600 a year of these: the case round a robot joint's frameless motor. Measure from its front face.

That face enters a flange recess 85 across and 2 deep. The stator is 70 across, from 6 to 24; its windings, 66 across, stand out 5 at each end, with a 1.2 sensor board at the rear. A 25 x 37 x 7 bearing sits from 32 to 39 and must slide, pushed forward with 130 N by a wave washer 1.5 high behind it. The shaft there is 25.

A brake 66 across stands on the rear face, at 42.5, held by three M3 studs that reach 4 in, on a 74 circle. Four M3 screws on a 78 circle run the whole length into the flange. Four 1.8 mm leads leave sideways at 28.5.

The air gap is 0.6 and peak torque 2.1 N m. The windings' heat must get out. Loose wires run outside, so stay within 90 across.

The rotor runs 0.6 from the stator, so stator seat and bearing seat must share an axis. I turn both in one chucking, from hollow 6061 bar; aluminium also leads the windings' heat away and keeps the joint light.

The stator is bonded into a bore of 70.05, against a 1 mm shoulder at 24. Behind it a bore of 68 clears the windings. The bearing's bore is 37.02, so its ring can slide. It is 8.5 deep, for bearing and washer together, and a 2 mm lip with a 31 mm hole backs the washer.

The outside is 84.96, which leaves a wall of 7.5 round the stator. The four long screws run inside that wall. Their 3.4 mm holes are 42.5 deep, so they are drilled from both ends to meet with 1.8 mm of metal still outside. The M3 threads for the brake are blind. A 7 mm side hole takes the leads in a sleeve.

The model, in build123d:

```python
"""Large motor case. Its front face lies at z = 0.3, not at 0; the brake's end looks toward +z."""

import math
from collections import namedtuple
from itertools import count
from types import SimpleNamespace
from build123d import *

SEAM = 1  # between a housing and the link that it turns
PILOT = 0.04
BOND = 0.05
NIP = 0.5
LEAD = 0.5  # lead-in chamfer
BEARING_PLAY = 0.02
LARGE = SimpleNamespace(
    name="Large", d=110, wall=4, front=-67, rim=61, ring_h=4.5, top=81, cap_edge=3, branch_d=108, branch=67, blend=8,
    cap_m=3, cap_pcd=98, cap_screw=16, cap_lead=0.45, boss_d=11, rear_bore=91,
    # all that follows lies inside
    bolts=8, m=4, case_d=104, case_pcd=97, case_z=-56, case_screw=20, ledge_z=-51, ledge_t=8, ledge_d=104, body_d=89,
    rim_t=6.5, proud=2.5, retainer_d=84, seal=(60, 70, 5), roller=(50, 80, 13), roller_pitch=64.3,
    socket_d=96, socket=14, passage_d=90, band_d=104, band_w=11.5, radial_z=6, radial_screw=10, dowel=4, dowel_r=45,
    flange_rim=6, flange_web=4.5, hub_m=5, hub_pcd=40, hub_screw=25, hub_collar=(58, 3), hub_dowel=5, hub_dowel_pcd=42,
    gear_size=25, spline=(85, 10), spline_bolts=12, spline_pcd=75, spline_screw=25, pitch_d=63.5, cup=21.8, boss=(40, 5), boss_bore=20, boss_pcd=30, boss_screw=16,
    clamp_t=3, tube=(15, 12), v_ring=(23, 5.5), steady=(17, 10), shaft_bore=16, wave_bore=20, press=0.04, wave_hub=2, clear_d=67,
    bearing=(25, 37, 7), bearing_split=29, bearing_lip=33, preload=(31, 36.6, 0.6), flange_d=89,
    motor=(70, 18), end_turn=5, gap_d=51, rotor_bore=40, motor_case_d=85, tie_m=3, tie_pcd=78, tie_screw=50,
    brake=(66, 13), brake_bore=23, brake_flats=21.5, post_m=3, post_pcd=74, post_h=20,
    track_d=52, track_bore=20, out_track_d=34, out_track_bore=14, board_d=84, board_bore=20, lead_hole=7, lead_d=1.8,
    gap_r=46.5, rim_socket=35, hub_socket=17, plug=9, plug_pitch=5, phase_holes=(6, 2.15), rim_pegs=(), hub_pegs=(),
)
SMALL = SimpleNamespace(
    name="Small", d=76, wall=3.5, front=-50, rim=44, ring_h=4.5, top=62, cap_edge=2, branch_d=74, branch=51, blend=6,
    cap_m=2.5, cap_pcd=68, cap_screw=12, cap_lead=0.07, boss_d=8, rear_bore=63,
    # all that follows lies inside
    bolts=6, m=3, case_d=70.5, case_pcd=63.5, case_z=-41.5, case_screw=25, ledge_z=-31, ledge_t=8, ledge_d=77, body_d=57,
    rim_t=5, proud=2, retainer_d=57, seal=(35, 42, 4), roller=(30, 55, 10), roller_pitch=42.1,
    socket_d=64, socket=11, passage_d=59, band_d=71.5, band_w=9.5, radial_z=5.5, radial_screw=8, dowel=3, dowel_r=29,
    flange_rim=6, flange_web=3.5, hub_m=3, hub_pcd=24, hub_screw=20, hub_collar=(37, 2.5), hub_dowel=3, hub_dowel_pcd=24.5,
    gear_size=14, spline=(50, 6), spline_bolts=6, spline_pcd=44, spline_screw=16, pitch_d=35.56, cup=18.5, boss=(23, 3), boss_bore=11, boss_pcd=17, boss_screw=12,
    clamp_t=2, tube=(10, 7.5), v_ring=(16, 4.5), steady=(11, 6), shaft_bore=10.5, wave_bore=13, press=0.03, wave_hub=1.5, clear_d=38,
    bearing=(15, 24, 5), bearing_split=18.1, bearing_lip=21, preload=(19.5, 23.7, 0.3), flange_d=62,
    motor=(50, 8), end_turn=4, gap_d=35, rotor_bore=26, motor_case_d=60, tie_m=2.5, tie_pcd=55.2, tie_screw=35,
    brake=(41, 10), brake_bore=15, brake_flats=14, post_m=2.5, post_pcd=49, post_h=16,
    track_d=34, track_bore=12.7, out_track_d=21, out_track_bore=9, board_d=57, board_bore=12, lead_hole=6, lead_d=1.4,
    gap_r=32.3, rim_socket=23, hub_socket=11, plug=6, plug_pitch=2.5, phase_holes=(4.8, 1.6), rim_pegs=(-1.25, 3.75), hub_pegs=(-1.25, 1.25),
)
BRAKE_FLANGE = 2
READER_H = 2
PRELOAD_H = 1.5
REAR_LIP = 2
GLAND_H = 1.2
TIE_START = 45
POST_START = 60
LEAD_ANGLE = 95
for j in (LARGE, SMALL):  # the stack, from the output to the cap
    j.roller_z, j.retainer_z = j.case_z - j.proud, j.case_z - NIP - j.rim_t
    j.seal_z = j.roller_z - 1 - j.seal[2]
    j.hub_z = j.roller_z + j.roller[2]
    j.boss_z = j.hub_z + j.hub_collar[1]
    j.spline_z = j.boss_z + j.cup
    j.spline_top = j.spline_z + j.spline[1]
    j.lip = (j.spline[1] - GLAND_H) / 2
    j.wave_top = j.spline_top + j.wave_hub
    j.bearing_z = j.wave_top + 2
    j.motor_z = j.bearing_z + j.bearing[2]
    j.stack_z = j.motor_z + j.end_turn + 1
    j.stack_top = j.stack_z + j.motor[1]
    j.rear_bearing_z = j.stack_top + j.end_turn + 3
    j.preload_z = j.rear_bearing_z + j.bearing[2]
    j.brake_z = j.preload_z + PRELOAD_H + REAR_LIP
    j.track_seat, j.track_z = j.brake_z + j.brake[1] - 1, j.brake_z + j.brake[1] + 1
    j.board_z = j.brake_z + BRAKE_FLANGE + j.post_h
    j.track_top = j.board_z - READER_H - 0.5
    j.out_z = j.front - SEAM
    j.offset = j.branch - j.out_z  # from this joint's branch axis to the next link's
    j.shaft_top = (j.track_z + j.track_top - 0.5) / 2
    j.out_track_z = j.shaft_top + 0.5
    j.cap_z = j.rim + j.ring_h
CLEARANCE = {2.5: 2.9, 3: 3.4, 4: 4.5, 5: 5.5, 6: 6.6, 8: 9, 12: 13}
PITCH = {2.5: 0.45, 3: 0.5, 4: 0.7, 5: 0.8, 6: 1, 8: 1.25, 12: 1.75}
TAP_DRILL = {2.5: 2.05, 3: 2.5, 4: 3.3, 5: 4.2, 6: 5, 8: 6.75, 12: 10.2}


def sin(degrees):
    return math.sin(math.radians(degrees))


def cos(degrees):
    return math.cos(math.radians(degrees))


def tan(degrees):
    return math.tan(math.radians(degrees))


Holes = namedtuple("Holes", "mouths d depth kind blind bore sink", defaults=("plain", False, None, None))


def bolt_circle(pcd, count, z, way, start=0):
    return [Plane((pcd / 2 * cos(a), pcd / 2 * sin(a), z), z_dir=(0, 0, way)) for a in (start + 360 * k / count for k in range(count))]


def spokes(d, count, z, start=0):
    return [Plane((d / 2 * cos(a), d / 2 * sin(a), z), z_dir=(cos(a), sin(a), 0)) for a in (start + 360 * k / count for k in range(count))]


def drill_size(holes):
    return {"tapped": TAP_DRILL.get(holes.d), "reamed": round(holes.d - 0.2, 1)}.get(holes.kind, holes.d)


def drill_depth(holes):
    """How far the drill's full diameter goes."""
    return holes.depth + holes.blind * {"tapped": 3 * PITCH.get(holes.d, 0), "reamed": 1}.get(holes.kind, 0)


def drill(*patterns):
    """Cuts hole patterns from the part that is being built."""
    for holes in patterns:
        r, pilot, deep = holes.d / 2, drill_size(holes) / 2, drill_depth(holes)
        mouth = [(holes.sink / 2 + 1, 1), (r, r - holes.sink / 2)] if holes.sink else [(r, 0)]
        if holes.bore:
            mouth = [(holes.bore[0] / 2, 0), (holes.bore[0] / 2, -holes.bore[1]), (r, -holes.bore[1])]
        end = [(pilot, -holes.depth), (pilot, -deep)] * (deep > holes.depth) + [(0, -deep - pilot * tan(20))] if holes.blind else [(0, -holes.depth)]
        tool = turned([(0, mouth[0][1]), *mouth, (r, -holes.depth), *end])
        with Locations(*holes.mouths):
            add(tool, mode=Mode.SUBTRACT)


def chamfered(section):
    """The corners (r, z) of a half section; a third number is the corner's chamfer."""
    corners = []
    for before, (r, z, *chamfer_size), after in zip(section[-1:] + section[:-1], section, section[1:] + section[:1]):
        for other in (before, after) if chamfer_size else ():
            share = chamfer_size[0] / math.dist((r, z), other[:2])
            corners.append((r + (other[0] - r) * share, z + (other[1] - z) * share))
        corners += [] if chamfer_size else [(r, z)]
    return corners


def turned(section, *patterns):
    """A half section revolved about z, with its holes."""
    with BuildPart() as part:
        with BuildSketch(Plane.XZ):
            with BuildLine():
                Polyline(chamfered(section), close=True)
            make_face()
        revolve(axis=Axis.Z)
        drill(*patterns)
    return part.part


def post_circle(j, z):
    return bolt_circle(j.post_pcd, 3, z, 1, POST_START)


def tie_circle(j, z):
    return bolt_circle(j.tie_pcd, 4, z, 1, TIE_START)


def lead_hole(j):
    return spokes(j.motor_case_d, 1, j.stack_top + j.end_turn - 0.5, LEAD_ANGLE)[0]


def motor_case_drawing(j):
    """Holds the stator; its closed end is the rear flange, with the brake and the second bearing, which slides against its wave washer."""
    r, seat, room, lip_z = (j.motor_case_d - PILOT) / 2, (j.motor[0] + BOND) / 2, j.motor[0] / 2 - 1, j.preload_z + PRELOAD_H
    bearing = (j.bearing[1] + BEARING_PLAY) / 2
    return ([(seat, j.motor_z, LEAD), (r, j.motor_z, 0.3), (r, j.brake_z, 0.3), (j.preload[0] / 2, j.brake_z), (j.preload[0] / 2, lip_z), (bearing, lip_z),
             (bearing, j.rear_bearing_z, LEAD), (room, j.rear_bearing_z), (room, j.stack_top), (seat, j.stack_top)],
            Holes(tie_circle(j, j.brake_z), CLEARANCE[j.tie_m], j.brake_z - j.motor_z),
            Holes(post_circle(j, j.brake_z), j.post_m, 4.8, "tapped", True),
            Holes([lead_hole(j)], j.lead_hole, r - room + 1))


j = LARGE

result = turned(*motor_case_drawing(j))
```
